We need the piece that joins the roll reducer of a heavy robot arm to its forearm tube; 300 a year.

Datum: the reducer carrier's face, z = 0, with +z toward the reducer and angles from +X.
- Carrier: Ø222, enters 6 mm. Twelve M12 threads, 22 mm deep, on Ø166, in fours 17° apart, centred at 60°, 180° and 300°. Ø10 dowel at radius 65, 180°. Its face is open to the reducer's grease, which must stay in.
- Forearm tube: flat Ø252 flange with a Ø168 bore. Twelve M10 x 40 screws on Ø224 from 15°, with 22 mm under their heads; Ø10 dowels at 0° and 180°. Its face may lie 25 to 35 mm from the carrier's.
- Cable tube: Ø60.06, pressed in over 28 mm from the carrier's side, with a Ø64 collar.
- Zero gauge: a Ø8 pin points at the axis from +Y, at z = -5, enters to radius 114 and must stay free along z. Its guide ends at radius 129.

Tilting moment is 3.2 kN m at rest and 7.8 in a brake stop; torque peaks at 2.1 kN m. The piece turns in oil mist.

Two bolt rings of different size must meet in a short, stiff disc, and both load it hard. In a brake stop the worst tube screw sees 4 × 7,800 / (12 × 0.224) = 11.6 kN. C45 steel takes that in M10 threads 21 mm deep.

The disc is 30 mm thick between faces. The M10 holes are drilled 24 mm deep, partly beneath the carrier's recess, so some metal remains under their points.

The M12 heads would foul the tube's flange, which starts at radius 84. They sit in counterbores 13 mm deep, with 17 mm clamped, so M12 x 35 screws reach 18 mm into the carrier. Their holes would let the reducer's grease into the tube; a film of flange sealant between the carrier's face and the recess's floor keeps it in.

Everything but the holes and the gauge's notch is round, so the disc is turned from bar: Ø252 outside, a Ø222 recess 6 mm deep for the carrier and a Ø60 bore for the cable tube. Holes and notch follow on the mill. Ø252 matches the tube's flange and leaves 3 mm to the gauge's guide. The notch is 8 mm wide and open toward the reducer, so the pin fixes only the angle. Milled from the disc's face, its inner end would be rounded to 4 mm, and a flat-ended pin would stop at radius 118, 4 mm short. So an 8 mm end mill cuts it from the rim, along the pin's own line. That leaves a square end, 8 mm wide right down to radius 114, and puts the cutter's rounding in the notch's floor, 4 mm clear of the pin.

The part in CadQuery (millimetres):

```python
"""Forearm adapter."""

import math
import cadquery as cq

LEAD = 0.8  # lead-in chamfer of seats and spigots
TIGHT = 0.03  # comes off the bore for a bearing's outer ring (N7) or for a dowel
DOWEL = (10, 20)  # one clocks each reducer's case, and one its carrier
ZERO_PIN, ZERO_DEPTH, ZERO_SPARE = 8, 12, 8  # across; how deep it enters; from its middle to a notch's floor

# cycloidal reducer, hollow, size 155C
NOSE = 222  # the carrier's diameter
NOSE_CIRCLE = 166
CLUSTER = 4  # screws between two spur gears
SPREAD = 17  # degrees from one to the next
NOSE_M, NOSE_GRIP = 12, 17
NOSE_CLEAR, NOSE_SINK = 13.5, 20
NOSE_SEAT = 6
SEAL_BORE = 60

ROLL_FACE = 323  # along the forearm, from the elbow's axis to the carrier's face (z = 0 here)
ZERO_4 = 328  # and to the gauge pin (z = -5 here)
ADAPTER_D, ADAPTER_T = 252, 30
ROOT_CIRCLE = 224
TUBE_SCREWS = 12
TUBE_FLANGE, TUBE_WASHER = 20, 2
ROOT_M, ROOT_LENGTH, ROOT_PITCH, ROOT_DRILL = 10, 40, 1.5, 8.5


def nose_spots():
    spots = []
    for middle in (60, 180, 300):
        for k in range(CLUSTER):
            angle = math.radians(middle + (k - (CLUSTER - 1) / 2) * SPREAD)
            spots.append((NOSE_CIRCLE / 2 * math.cos(angle), NOSE_CIRCLE / 2 * math.sin(angle)))
    return spots


def blind_hole(d, depth, drill, drilled, point=140):
    """A cutter with its mouth at z = 0; drilled: depth of the drill's full diameter."""
    r, core = d / 2, drill / 2
    return (
        cq.Workplane("XZ")
        .polyline([
            (0, -drilled - core / math.tan(math.radians(point / 2))),
            (core, -drilled), (core, -depth), (r, -depth), (r, 1), (0, 1),
        ])
        .close()
        .revolve(360, (0, 0), (0, 1))
    )


# The turned piece
outer, bore, seat = ADAPTER_D / 2, SEAL_BORE / 2, NOSE / 2
adapter = (
    cq.Workplane("XZ")
    .polyline([
        (outer - LEAD, -ADAPTER_T), (outer, -ADAPTER_T + LEAD),
        (outer, NOSE_SEAT - LEAD), (outer - LEAD, NOSE_SEAT),
        (seat + LEAD, NOSE_SEAT), (seat, NOSE_SEAT - LEAD), (seat, 0),
        (bore + LEAD, 0), (bore, -LEAD),
        (bore, -ADAPTER_T + LEAD), (bore + LEAD, -ADAPTER_T),
    ])
    .close()
    .revolve(360, (0, 0), (0, 1))
)

# Carrier screws, counterbored from the tube's side
tube_side = cq.Workplane(cq.Plane((0, 0, -ADAPTER_T), (1, 0, 0), (0, 0, -1)))
adapter = (
    adapter.copyWorkplane(tube_side)
    .pushPoints(nose_spots())
    .cboreHole(NOSE_CLEAR, NOSE_SINK, ADAPTER_T - NOSE_GRIP)
)

# Carrier dowel, just inside one cluster of screws
dowel_hole = blind_hole(DOWEL[0] - TIGHT, DOWEL[1] / 2, 9.8, DOWEL[1] / 2 + 0.5)
adapter = adapter.cut(dowel_hole.translate((1.5 * NOSE_M - NOSE_CIRCLE / 2, 0, 0)))

# Zero notch, in the rim, for the gauge pin's tip: its end is square and its floor is round
notch_floor = ROLL_FACE - ZERO_4 - ZERO_SPARE
zero_notch = (
    cq.Workplane("XY")
    .box(ZERO_PIN, ZERO_DEPTH + ZERO_PIN, NOSE_SEAT + 1 - notch_floor, centered=(True, False, False))
    .edges("|Y and <Z")
    .fillet(ZERO_PIN / 2 - 0.01)
    .translate((0, ADAPTER_D / 2 - ZERO_DEPTH, notch_floor))
)
adapter = adapter.cut(zero_notch)

# Tube screws
tapped = math.ceil(ROOT_LENGTH - TUBE_FLANGE - TUBE_WASHER + 2 * ROOT_PITCH)
screw_hole = blind_hole(ROOT_M, tapped, ROOT_DRILL, tapped + 2 * ROOT_PITCH)
adapter = adapter.cut(
    tube_side.polarArray(ROOT_CIRCLE / 2, 180 / TUBE_SCREWS, 360, TUBE_SCREWS)
    .eachpoint(lambda loc: screw_hole.val().moved(loc), useLocalCoordinates=True)
)

# Tube dowels
adapter = adapter.cut(
    tube_side.pushPoints([(ROOT_CIRCLE / 2, 0), (-ROOT_CIRCLE / 2, 0)])
    .eachpoint(lambda loc: dowel_hole.val().moved(loc), useLocalCoordinates=True)
)

result = adapter
```
